Five of these conductors, set evenly round a resin hub that is moulded about them, form the 8 mm track of a small motor's commutator. Measured from the end that faces the armature, the carbons run at 3.2 to 7.2 mm, the resin encloses everything within a radius of 5.3 mm up to 2 mm and ends at 9.7 mm, and the coil leads of 0.3 mm wire are soldered on at a radius of about 7 mm. Each carries up to 9 A for three seconds, must stay in the resin at 6,200 rpm, and needs a track that can be trued after soldering. That makes 250,000 pieces a year.

At 250,000 a year a die is the natural choice: copper strip of 0.61 mm is blanked, arched and bent. Copper ETP conducts well and solders easily.

One end turns outwards as a riser, 1.8 mm wide, and reaches a radius of 7 mm for the wires. Its section of 1.1 mm² carries 9 A at about 8 A/mm², harmless for three seconds.

The track part fills a fifth of the circle less a parallel gap of 0.4 mm. It is formed 0.1 mm proud, and this is skimmed off on the finished armature to make a true 8 mm track, which leaves 0.51 mm of copper.

Two places hold the bar against flying out: the riser's root lies inside the resin band, and at the far end a claw dips inwards at 45 degrees by 1.1 mm and is buried.

CAD program (OpenSCAD, mm):

```openscad
// Commutator bar.

$fn = 192;

eps = 0.01;
EDGE = 0.3;  // from the resin band to the start of the skimmed track
POLES = 5;
COMMUTATOR_D = 8;
BAR_T = 0.61;
BAR_L = 7.8;
BAR_GAP = 0.4;
RISER_W = 1.8;
RISER_R = 7;
SKIM = 0.1;  // turned off the track of the finished armature
CLAW_L = 1.1;  // each bar's end dips into the resin at 45 degrees
HUB_L = 10.2;
HUB_NOSE = 0.5;
HUB_BAND_D = 10.6;
HUB_BAND_L = 2.5;
TRACK_Z = HUB_BAND_L - HUB_NOSE + EDGE;  // on a bar

skimmed = true;

function polar(r, angle) = [r * cos(angle), r * sin(angle)];

function arc(centre, r, from, to, steps = 16) =
    [for (i = [0:steps]) centre + polar(r, from + (to - from) * i / steps)];

// Wedge about +x; its sides stand back by half the gap.
module sector(outer_r, angle, gap = 0) {
    apex = [gap / 2 / sin(angle / 2), 0];
    polygon([apex, apex + polar(outer_r, -angle / 2), apex + polar(outer_r, angle / 2)]);
}

module tube(outer_d, inner_d, length) {
    difference() {
        cylinder(d = outer_d, h = length);
        translate([0, 0, -eps])
            cylinder(d = inner_d, h = length + 2 * eps);
    }
}

// A strip of even thickness, bent out into the riser and in into the claw.
module bar_section(riser_r = RISER_R, claw_l = CLAW_L) {
    r = COMMUTATOR_D / 2 + SKIM;
    foot = [r + BAR_T, 2 * BAR_T];
    knee = [r - 2 * BAR_T, BAR_L - 2 * BAR_T * tan(22.5)];
    tip = [r - claw_l, BAR_L + claw_l];
    slant = BAR_T / sqrt(2);
    polygon(concat(
        arc(foot, 2 * BAR_T, 180, 270),
        [[riser_r, 0], [riser_r, BAR_T]],
        arc(foot, BAR_T, 270, 180),
        arc(knee, 2 * BAR_T, 0, 45),
        [tip, tip - [slant, slant]],
        arc(knee, BAR_T, 45, 0)
    ));
}

module bar() {
    difference() {
        intersection() {
            union() {
                translate([0, 0, 2 * BAR_T])
                    linear_extrude(BAR_L - 3 * BAR_T)
                        sector(COMMUTATOR_D, 360 / POLES, BAR_GAP);
                translate([0, -RISER_W / 2, -eps])
                    cube([RISER_R + eps, RISER_W, HUB_L + eps]);
            }
            rotate_extrude()
                bar_section();
        }
        if (skimmed)
            translate([0, 0, TRACK_Z])
                tube(HUB_BAND_D, COMMUTATOR_D, BAR_L);
    }
}

bar();
```
